The plastic cover of a mains-powered machine's electronics box needs something firm to be screwed down to, high above the live terminals. That is this part's whole job.

The box has two upright steel side walls, inner faces at x = ±70 mm and outer faces at ±74. They will be notched to suit your section. The cover's rim hangs down outside them, only 0.6 mm from their outer faces, and covers the notches. Take z = 0 at the underside of the cover's pads, which rest on your part. Two M5 thumb screws come down at x = ±31 and reach 9 mm below z = 0. Two M3 lock screws come down at x = ±38.2. All four lie on one line across the box. The mains inlet reaches up to 21 mm below z = 0.

Somebody will lift the 11 kg machine by its cover, so allow 110 N upwards, shared by the thumb screws. We build 400 machines a year, one of these in each. It is dry inside.

A straight bar between the walls does this, so I saw it from 16 x 5 mm flat S235, which welds to the steel walls. It is 148 mm long, so its ends finish flush with the walls' outer faces and can be welded there. These welds are ground flush, or they would foul the cover's rim 0.6 mm away.

Lifting puts 55 N on each thumb screw, 39 mm from the wall. That is 2.1 N m. At an M5 hole, 11 mm of width is left, with a section modulus of 46 mm³, so the stress is 47 MPa even if the ends were free to turn.

The thickness also has to hold threads: 5 mm gives six turns of M5 and ten of M3, so no nuts are needed. Both sizes are tapped right through, and the thumb screws may stick out below. The bar's underside stays 16 mm above the mains inlet. The holes are tapped after welding, so that their spacing is not pulled off by the heat.

The part in CadQuery (millimetres):

```python
"""Cover bridge. The origin is in the middle of the bar; the brief's z = 0 is its top face, here at z = 2.5."""

import cadquery as cq

BOX_X = 70
END_T = 4
THUMB_X = 31
BRIDGE_W = 16
BRIDGE_T = 5
LOCK_SCREW_X = THUMB_X + 7.2  # under each thumb screw's washer a screw keeps the cover shut to all but a tool

bridge = cq.Workplane("XY").box(2 * (BOX_X + END_T), BRIDGE_W, BRIDGE_T)
for x, d in ((THUMB_X, 5), (LOCK_SCREW_X, 3)):
    bridge = (
        bridge.faces(">Z")
        .workplane(origin=(0, 0, 0))
        .pushPoints([(-x, 0), (x, 0)])
        .hole(d)
    )

result = bridge
```
